Design the seal under a robot joint's end cap. It keeps milk splashes and cleaning water out of the electronics, to IP54, and must survive the cap being opened for service.

All radii are from the joint's axis. The housing offers a flat floor in a recess of 56.7 mm radius. Between the screws this floor is only a narrow land, from 55.5 mm outward. At each of four M3 screws, on a 52.5 mm radius and 90° apart, a lug widens it inward to 48.8 mm. The cover's flat rim presses from above, from 45.3 to 56.5 mm. Round each screw it has a boss, 5.2 mm across, that stands on the floor and fixes the gap at 1.35 mm. Water can creep down the screws, so their holes count as outside. 6,000 a year.

The seal has to fill a fixed 1.35 mm gap with little force, since only four small screws hold the cap. Closed-cell foam, 2 mm thick, does that: it is squeezed by a third. A flat ring in soft sheet is laser-cut and needs no tool.

The outside is 113.2 mm, so the recess centres it. The inside is 95 mm, much wider than the land, because the seal line has to wander. Between the screws it runs on the outer land, and at each screw it passes inside the hole.

Four notches, open to the outside and 5.2 mm wide, clear the cover's bosses. They end at a 49.9 mm radius, which leaves 2.4 mm of foam inside each screw. Of that, about 1 mm lies on the lug, much the same as on the land elsewhere. The gasket has to be laid in with its notches on the screws.

CAD program (CadQuery, mm):

```python
"""Arm cap gasket."""

import cadquery as cq

CAP_LIP = 1.3
GASKET_T = 2  # closed-cell foam, squeezed by a third
CAP_ANGLES = (45, 135, 225, 315)

d = 116
cap_ring_r, cap_bolt_r = 47.5, 52.5
cover_boss = 5.2
r = d / 2

result = (
    cq.Workplane("XY")
    .circle(r - CAP_LIP - 0.1)
    .circle(cap_ring_r)
    .extrude(GASKET_T)
    .polarArray(cap_bolt_r + 2, CAP_ANGLES[0], 360, len(CAP_ANGLES))
    .slot2D(4 + cover_boss, cover_boss)
    .cutBlind(GASKET_T)
)
```
